- Job: the base of a small telescope. It joins two tube hoops to a tripod head.
- Datum: the plate's middle, top face.
- Hoop feet stand on the top face, 24 mm ahead of and behind the middle. Each is 28 mm across and 10 mm long, with two M4 holes 20 mm apart across the plate, 7.8 mm deep. The M4 x 10 socket screws have heads 7 mm across and 4 mm high.
- Below: a quick-release clamp for 38 mm plates. Its 45 degree jaws reach 3 mm in, starting 1.5 mm above the clamp floor. Nothing may stand in the clamp's way between the jaws.
- Alternative mounting: a 1/4-20 UNC tripod screw at the middle, at least 6 mm engaged.
- In a slack clamp, the plate must not slide out backwards when the telescope points up.
- Load: 5 N of telescope, and a 10 N camera centred 75 mm behind the middle.
- Outdoors, dew. 1,500 a year.

The clamp fixes the 38 mm width and the groove. A 45 degree lower flank, starting 1.5 mm up and running 3 mm in, lets the jaws pull the plate down. The groove is open to the side, so a dovetail cutter can mill it.

The thickness is 9 mm. Counterbores of 8 x 4.5 mm sink the M4 heads by 0.5 mm and leave 4.5 mm of metal under them. A 10 mm screw then reaches 10 - 4.5 = 5.5 mm into the foot. Between counterbore and groove 2 mm of wall remains.

The tripod hole goes right through: 9/1.27 = 7 turns, and a slightly long screw does not bottom.

At 67 mm the plate is longer than the 58 mm over the feet. That leaves room 30 mm ahead of the middle for an M2.5 hole, 6.8 mm deep, for a stop screw whose head catches the clamp. It works in one direction only.

The load is small: the camera presses on the rear foot with 10 x (75 + 24)/48 = 21 N and lifts the front one with 11 N. Aluminium 6061-T6, milled from flat bar and black anodised, carries it and stands dew.

The model, in OpenSCAD:

```openscad
// Dovetail plate.
//
// The origin is the middle of the underside; the brief's datum, the top face, lies at z = 9. x points to the rear.

$fn = 96;

ring_span = 48;
foot_span = 20;

// 38 mm quick-release dovetail, 45 degree flanks
plate_l = 67;
plate_w = 38;
plate_h = 9;
plate_corner = 3;

groove_lip = 1.5;
groove_depth = 3;

clear_d = 4.5;
sink_d = 8;
sink_depth = 4.5;

tripod_d = 6.35;

stop_d = 2.5;
stop_at = -30;
stop_hole_l = 6.8;

edge = plate_w / 2;
top = groove_lip + groove_depth;
eps = 0.01;

module grooves() {
    for (side = [0, 1])
        mirror([0, side, 0])
            rotate([90, 0, 90])
                linear_extrude(height = 2 * plate_l, center = true)
                    polygon([
                        [edge + eps, groove_lip - eps],
                        [edge + eps, top],
                        [edge - groove_depth, top]
                    ]);
}

module blank() {
    linear_extrude(height = plate_h)
        offset(r = plate_corner)
            square([plate_l - 2 * plate_corner, plate_w - 2 * plate_corner], center = true);
}

module through_hole(d) {
    translate([0, 0, -eps])
        cylinder(d = d, h = plate_h + 2 * eps);
}

// Sunk from the underside
module cbore_hole() {
    through_hole(clear_d);
    translate([0, 0, -eps])
        cylinder(d = sink_d, h = sink_depth + eps);
}

module plate() {
    difference() {
        blank();
        grooves();
        through_hole(tripod_d);
        for (x = [-1, 1], y = [-1, 1])
            translate([x * ring_span / 2, y * foot_span / 2, 0])
                cbore_hole();
        translate([stop_at, 0, -eps])
            cylinder(d = stop_d, h = stop_hole_l + eps);
    }
}

plate();
```
